- Keeps dust out of the powder hopper on top of a tablet press.
- The hopper is a round drum, 209 mm inside, with a flat rim that reaches out to 280 mm.
- The lid is lifted off by hand for every refill and must find its place again without looking; the press vibrates.
- It touches food powder and is washed often, so there should be no crevices.
- No load but its own weight.
- 40 a year.

A loose lid needs a rim to lie on and something that centres it. One dished sheet does both without a seam or a weld.

It is spun from 1 mm 316L over a mandrel, a simple tool that pays at 40 a year, and polished. The flat rim is 300 mm across and covers the drum's rim fully. There is no handle: the lid is lifted by its edge, which stands out 10 mm all round and is rounded smooth. At 280 mm the two edges would lie flush, and offer the fingers only 1 mm of sheet and nothing to get under. How well the lid lifts by this edge must still be tried.

The middle is sunk 10 mm. At the top, the dish is 206 mm across, 1.5 mm clear of the drum all round, which keeps the lid from wandering. Its wall draws in by 4 mm on each side toward the bottom, so the lid drops in even when it is put down off centre. The same taper lets it come off the mandrel. The bends are rounded by 3 to 4 mm and wipe clean.

CAD program (OpenSCAD, mm):

```openscad
// Hopper lid. A shallow dish that centres in the drum.

$fn = 360;

HOPPER_D = 212;
HOPPER_RIM_D = 280;
HOPPER_LID = 1;
LID_OVERHANG = 10;  // beyond the drum's rim, for the fingers
LID_EDGE = 0.4;  // rounds the edge that they lift

ARC_STEPS = 16;

function flat(p) = [p[0], p[1]];
function unit(v) = v / norm(v);

// The arc of radius r that rounds corner p between its neighbours a and b.
function rounded(a, p, b, r) =
    let (
        u = unit(a - p),
        v = unit(b - p),
        half = acos(u * v) / 2,
        centre = p + unit(u + v) * r / sin(half),
        start = p + u * r / tan(half) - centre,
        from = atan2(start[1], start[0]),
        sweep = sign(cross(-u, v)) * (180 - 2 * half)
    )
    [for (i = [0 : ARC_STEPS])
        let (angle = from + sweep * i / ARC_STEPS)
        centre + r * [cos(angle), sin(angle)]];

// A closed outline; a third number rounds that corner.
module shape(points) {
    n = len(points);
    polygon([
        for (i = [0 : n - 1])
            let (p = points[i])
            each len(p) == 3
                ? rounded(flat(points[(i + n - 1) % n]), flat(p), flat(points[(i + 1) % n]), p[2])
                : [p]
    ]);
}

// Revolves an outline of (radius, z) about z.
module turned(points) {
    rotate_extrude() shape(points);
}

r = HOPPER_D / 2 - 3;
t = HOPPER_LID;

turned([
    [0, -10],
    [r - 4, -10, 3 + t],
    [r, 0, 3],
    [HOPPER_RIM_D / 2 + LID_OVERHANG, 0, LID_EDGE],
    [HOPPER_RIM_D / 2 + LID_OVERHANG, t, LID_EDGE],
    [r - 0.7 * t, t, 3 + t],
    [r - 4 - 0.7 * t, t - 10, 3],
    [0, t - 10]
]);
```
